- Encloses the mouth of a 4 litre bottle during filling, so that solvent vapour can be drawn off. It must not touch the bottle, which stands on a scale.
- Datum: the underside of the 120 mm disc from which it hangs, and the axis of the 12 mm lance that passes through both.
- Lowered, the datum is 40 mm above the bottle's mouth. The enclosure must reach 20 mm below the mouth. The neck is 38 mm across and straight for 38 mm.
- A flat ring, 98.8 mm outside, 46 mm inside and 3 mm thick, closes the lower end round the neck. It is polypropylene.
- The disc is static-dissipative polypropylene, earthed, and 8 mm thick. It has three countersunk M5 holes on an 80 mm circle, one of them straight in front of the axis. Its suction elbow sits 30 mm to the right of the axis and 26 mm to the front, and draws 16 l/min; the bottle gives off 8 l/min.
- A post stands 68 mm behind the axis.
- Worst load: 483 N upward, on a crooked bottle.
- 40 a year.

The cup must go 20 mm down the neck from a disc 40 mm above the mouth, so it is 60 mm high. It ends 18 mm above the point where the neck widens, and touches nothing that is being weighed.

It is turned and bored from static-dissipative polypropylene rod, the disc's material: isopropanol does not harm it, no mould is needed, and the closing ring can be welded in. Plain polypropylene can hold charge, and a cup made of it is not safe in the vapour: its largest projection, seen aslant from below, is 125 cm² (√(104² + 69²), from 104 cm² end on and 69 cm² side on), where IEC 60079-32-1 allows 100 cm² in zone 1 for isopropanol. The cup's roof lies bare against the disc, which earths it. The ring's designer is asked to make the ring of static-dissipative polypropylene too; it is welded in with filler of the same material, and so earthed through the cup. That path to earth, from the ring through cup and disc, is to be tested. The 99 mm bore takes that ring with 0.1 mm all round. An 8 mm wall brings the outside to 115 mm, 10 mm clear of the post. Under 483 N the wall sees 0.2 MPa on average (over 2690 mm²).

The roof is 12 mm thick to give the three M5 screws a full thread; a 20 mm screw uses 8 mm in the disc and 12 mm here. The lance has a 13 mm hole, so the disc alone locates it.

The 6 mm vent lies 40 mm from the axis, well outside the neck's 19 mm radius, so drops thrown up from the mouth do not go straight into the hose.

The model, in CadQuery:

```python
"""Fume cup, of static-dissipative polypropylene; the disc earths it, so its roof stays bare."""

import cadquery as cq

LANCE_D = 12
CUP_D = 115
CUP_H = 60
CUP_WALL = 8
CUP_ROOF, CUP_SCREW_CIRCLE, CUP_VENT_AT, CUP_VENT_D = 12, 80, (30, -26), 6

result = (
    cq.Workplane("XY")
    .circle(CUP_D / 2)
    .extrude(-CUP_H)
    .faces("<Z")
    .workplane()
    .hole(CUP_D - 2 * CUP_WALL, CUP_H - CUP_ROOF)
    .faces(">Z")
    .workplane()
    .hole(LANCE_D + 1)
    .polarArray(CUP_SCREW_CIRCLE / 2, 30, 360, 3)
    .hole(5, CUP_ROOF)
    .pushPoints([CUP_VENT_AT])
    .hole(CUP_VENT_D, CUP_ROOF)
)
```
